- Goes between one leg and the thin wall of an upright air receiver, to spread the leg's load.
- Heights from the floor: a girth weld of the vessel lies at 315 mm and the lowest pipe socket in its side begins at 554 mm.
- Vessel side: a cylinder of 225 mm outside radius with a 4 mm wall.
- Leg side: two upright edges, 71 mm apart over their outsides, which end 474 mm above the floor.
- Sideways it may reach 100 mm from the leg's centreline, where a lengthwise weld comes near.
- Load: 860 N down through the leg with the vessel full of water.
- With the pad fixed on it, the whole vessel is dipped in acid and then in zinc at 450 °C.
- 4,500 a year.

The pad is the vessel's own steel, P355, and as thick as its wall, 4 mm. It is laser cut and rolled to lie flat on the 225 mm radius.

At 105 mm wide it reaches about 17 mm past the leg on each side, so the leg's welds and the pad's own edge welds stay apart. It is 150 mm high. Set from 347 to 497 mm above the floor, it clears the girth weld by 32 mm and ends 23 mm above the leg. Corners of 10 mm radius let the weld run round without a sharp stop.

A weld all round would shut air and acid into the lap, and they could burst it in the zinc. A half-round notch of 6 mm radius in the middle of the lower edge is therefore left unwelded, and the lap vents and drains there.

CAD program (OpenSCAD, mm):

```openscad
// Leg pad. The z axis is the vessel's; z = 0 is the pad's lower edge, 347 mm above the floor.

$fn = 96;

RADIUS = 225;
WALL = 4;  // the pad is as thick as the vessel's wall
PAD_W = 105;
PAD_H = 150;
PAD_R = 10;
VENT_D = 12;  // an unwelded notch in the pad's lower edge vents and drains the lap
PAD_ARC = PAD_W / (RADIUS + WALL / 2) * 180 / PI;
eps = 1;

// The waste outside one rounded corner, at the top of the pad's +y end
module corner() {
    rotate([0, 0, PAD_ARC / 2])
        translate([RADIUS - eps, -PAD_R, PAD_H - PAD_R])
            rotate([90, 0, 90])
                linear_extrude(WALL + 2 * eps)
                    difference() {
                        square(PAD_R + eps);
                        circle(PAD_R);
                    }
}

difference() {
    rotate([0, 0, -PAD_ARC / 2])
        rotate_extrude(angle = PAD_ARC, $fn = 720)
            translate([RADIUS, 0])
                square([WALL, PAD_H]);

    for (y = [0, 1], z = [0, 1])
        translate([0, 0, z * PAD_H])
            mirror([0, 0, z])
                mirror([0, y, 0])
                    corner();

    translate([RADIUS - eps, 0, 0])
        rotate([0, 90, 0])
            cylinder(d = VENT_D, h = WALL + 2 * eps);
}
```
